On a small survey aircraft the tail stands on a foot that lifts off the boom, and we need a piece that leads the air from the boom's deck up to that foot, 40 a year. Take the foot's front end on the centreline as datum: the foot is 21 mm wide with a round nose, leans forward 1 mm in 22 mm of height, and stands on a fixed plinth of the same plan, 2 mm above the deck. Ahead of it the deck is 26 to 30 mm wide, flat within about 0.5 mm for 35 mm, and has a glued seam down its middle; the piece stays on the boom when the tail comes off, and meets only air at 60 km/h, sun and wet grass.

Nothing loads this piece, so shape and fit decide it. It is powder-printed in PA12 and painted: a mould for 40 small blends a year would never pay. I leave it solid, because at about 34 × 14 mm and under 5 mm high it weighs less than a gram.

The height falls from about 4.8 mm at the foot to 0.9 mm at the front, and the width tapers from 14 to about 3.6 mm, so the 2 mm plinth step disappears behind a smooth ramp over the middle 14 of its 21 mm. The outer 3.5 mm on each side stay bare, and the ramp's own sides are cut off upright, a little over 3 mm high at the foot. At 60 km/h the air presses with about 170 Pa, which on 2 × 3.5 × 2 mm of bare step makes some 0.002 N of drag, so this may stay. The underside follows the deck with 0.05 mm to spare and is glued across the seam.

The rear is hollowed to the foot's round nose with a 0.45 mm gap. The foot's forward lean uses about 0.13 mm of that at the fairing's top, so the tail still lifts out without rubbing.

CAD program (CadQuery, mm):

```python
"""Tail fairing. Blends the deck into the tail's foot.

X runs right, Y forward and Z up, from the aircraft's origin: the foot's front end is at y = -722, z = 57, and the deck at z = 55.
"""

import math
import cadquery as cq

HULL_WALL = 1.0
BOND = 0.2
LINING = HULL_WALL + BOND
SEAM = 0.3
SNUG = 0.05
SADDLE_Y = -766.5
SADDLE_L = 89
SADDLE_W = 21
PLINTH_Z = 51
TAIL_FAIRING = [(-728, 10, 6.5), (-722, 9.5, 4.8), (-712, 7.5, 2.4), (-700, 5, 1.2), (-690, 2.5, 0.9)]  # y, half width, height
SEAT_Z = 55
# the fuselage near the tail: y, half width, top, side, keel, fullness of the top and of the keel
POD = [(-783, 12, SEAT_Z, 50, 32, 0.85, 0.6),
       (-735, 13, SEAT_Z, 50, 29, 0.85, 0.6),
       (-712, 13.5, SEAT_Z, 49, 28, 0.85, 0.6),
       (-680, 15, 54.5, 48, 26, 0.88, 0.6),
       (-570, 19, 61.5, 54, 19.5, 0.88, 0.6)]
DRAFT = math.tan(math.radians(1.5))
STEPS = 8  # lofted sections from one station to the next


def smooth(rows):
    """A function that passes through the rows (station, values...) without overshoot, and runs on straight past the ends."""
    rates = [[(v - u) / (b[0] - a[0]) for u, v in zip(a[1:], b[1:])] for a, b in zip(rows, rows[1:])]
    slopes = [rates[0], *([2 * p * q / (p + q) if p * q > 0 else 0 for p, q in zip(a, b)] for a, b in zip(rates, rates[1:])), rates[-1]]

    def values(s):
        if not rows[0][0] < s < rows[-1][0]:
            k = 0 if s <= rows[0][0] else -1
            return [v + (s - rows[k][0]) * m for v, m in zip(rows[k][1:], slopes[k])]
        k = max(i for i, row in enumerate(rows) if row[0] <= s)
        h = rows[k + 1][0] - rows[k][0]
        t = (s - rows[k][0]) / h
        return [(1 - t) ** 2 * ((1 + 2 * t) * a + t * h * p) + t * t * ((3 - 2 * t) * b + (t - 1) * h * q) for a, b, p, q in zip(rows[k][1:], rows[k + 1][1:], slopes[k], slopes[k + 1])]

    return values


def arc_through(a, b, c, d):
    """The control points of the cubic arc that passes through four points."""
    return [a, (b * 18 - a * 5 - c * 9 + d * 2) * (1 / 6), (c * 18 - d * 5 - b * 9 + a * 2) * (1 / 6), d]


def outline(arc):
    """The wire round an arched section, from the cubic arc of its right half, which runs from the centre out."""
    left = [cq.Vector(-p.x, p.y, p.z) for p in reversed(arc)]
    return cq.Wire.assembleEdges([cq.Edge.makeBezier(left), cq.Edge.makeBezier(arc), cq.Edge.makeLine(arc[-1], left[0])])


def fair_loft(section, stations):
    """A smooth solid through section(s), an arc; it follows the sections closely between the stations too."""
    lengths = [cq.Solid.makeLoft([outline(section(s + (t - s) * k / STEPS)) for k in range(STEPS + 1)])
               for s, t in zip(stations, stations[1:])]
    return cq.Workplane(obj=lengths[0].fuse(*lengths[1:]))


pod = smooth(POD)
bump = smooth(TAIL_FAIRING)


def hull_top(y):
    """The right half of the fuselage's top, SNUG above its outer face. It is offset from the lining inside."""
    width, top, side, _, full_top, _ = pod(y)
    width, top = width - LINING, top - LINING
    crown = full_top * width
    lining = cq.Edge.makeBezier([cq.Vector(0, y, top), cq.Vector(crown, y, top - DRAFT * crown),
                                 cq.Vector(width, y, side + full_top * (top - DRAFT * width - side)), cq.Vector(width, y, side)])
    points = [cq.Vector(0, y, top + LINING + SNUG)]
    for t in (1 / 3, 2 / 3, 1):
        normal = lining.tangentAt(t, mode="parameter").cross(cq.Vector(0, 1, 0))
        points.append(lining.positionAt(t, mode="parameter") + normal * (LINING + SNUG))
    return arc_through(*points)


def deck_bump(y):
    """The right half of the fairing's section, from its top to its foot below the deck."""
    (width, height), deck = bump(y), pod(y)[1]
    top, foot = deck + height, deck - 2
    return [cq.Vector(0, y, top), cq.Vector(0.55 * width, y, top), cq.Vector(width, y, foot + 0.55 * (top - foot)), cq.Vector(width, y, foot)]


hull = fair_loft(hull_top, [TAIL_FAIRING[0][0] - 5, -712, TAIL_FAIRING[-1][0] + 5])
saddle = (
    cq.Workplane("XY", origin=(0, SADDLE_Y, PLINTH_Z))
    .slot2D(SADDLE_L + 3 * SEAM, SADDLE_W + 6 * SEAM, 90)
    .extrude(20)
)

fairing = (
    fair_loft(deck_bump, [y for y, *_ in TAIL_FAIRING])
    .intersect(cq.Workplane("XY").box(14, 60, 40).translate((0, -710, 60)))
    .cut(hull)
    .cut(saddle)
)

result = fairing
```
